- End ring of a sheet-metal drum that houses a retracted wafer chuck. It gives the drum a firm face for a removable cover.
- Drum: 236 mm outside, 1.9 mm wall, level axis. The ring closes on its plain end.
- Cover: 3 mm thick, on a 1.5 mm flat gasket. It is held by six M4 x 10 button screws on a 223 mm circle, put in from outside.
- The chuck, 208 mm across, is already on its spindle when the head is slid in through this ring.
- A table passes 120 mm below the drum's axis, so nothing may reach farther out than that.
- Load: only the gasket's squeeze and the light pull of a rubber bellows on the cover.
- Inside there is water with grinding slurry; outside are guide rails that must stay dry.
- Needed: 40 a year.

- **Task:** a 1.9 mm drum wall has no face for a gasket and no depth for threads, and the ring supplies both.
- **Material and process:** 304 stainless plate, 6.35 mm thick, cut flat, drilled, tapped and pickled. It resists the slurry and welds to a stainless drum.
- **Bore:** 211 mm. The 208 mm chuck passes with 1.5 mm all round, so the spindle can be built complete on the bench and slid in.
- **Outside:** 236 mm, flush with the drum and 2 mm clear of the table below.
- **Gasket face:** the two diameters leave a flat 12.5 mm wide. The six M4 holes on 223 mm sit near its middle, with at least 4 mm of metal on either side.
- **Thickness:** a 10 mm screw goes through 4.5 mm of cover and gasket and has 5.5 mm left for thread. The 6.35 mm plate takes all of that, and no screw tip stands out into the drum.
- **Sealing at the screws:** the six holes run through into the wet drum. The gasket does not stop water that creeps along a thread and out under the screw's head, toward the rails. So the screws go in with a removable thread sealant, of a kind that sets on stainless steel, which fills the 5.5 mm of engaged thread. Each time the cover has been off, the threads are cleaned and sealed afresh.

The model, in OpenSCAD:

```openscad
// Drum ring.

$fn = 96;

RING_T = 6.35;
DRUM_D = 236;
DRUM_MOUTH = 211;
DRUM_PCD = 223;

od = DRUM_D;
inner = DRUM_MOUTH;
t = RING_T;
hole = 4;  // tapped M4, through into the wet drum: fit the screws with thread sealant
holes = 6;
eps = 0.01;

module circle_of(d, n, start = 0) {
    for (k = [0 : n - 1])
        rotate([0, 0, start + 360 * k / n])
            translate([d / 2, 0, 0])
                children();
}

module bore(d, z0, z1) {
    translate([0, 0, z0 - eps])
        cylinder(d = d, h = z1 - z0 + 2 * eps);
}

difference() {
    linear_extrude(height = t)
        difference() {
            circle(d = od, $fn = 360);
            circle(d = inner, $fn = 360);
        }
    circle_of(DRUM_PCD, holes)
        bore(hole, 0, t);
}
```
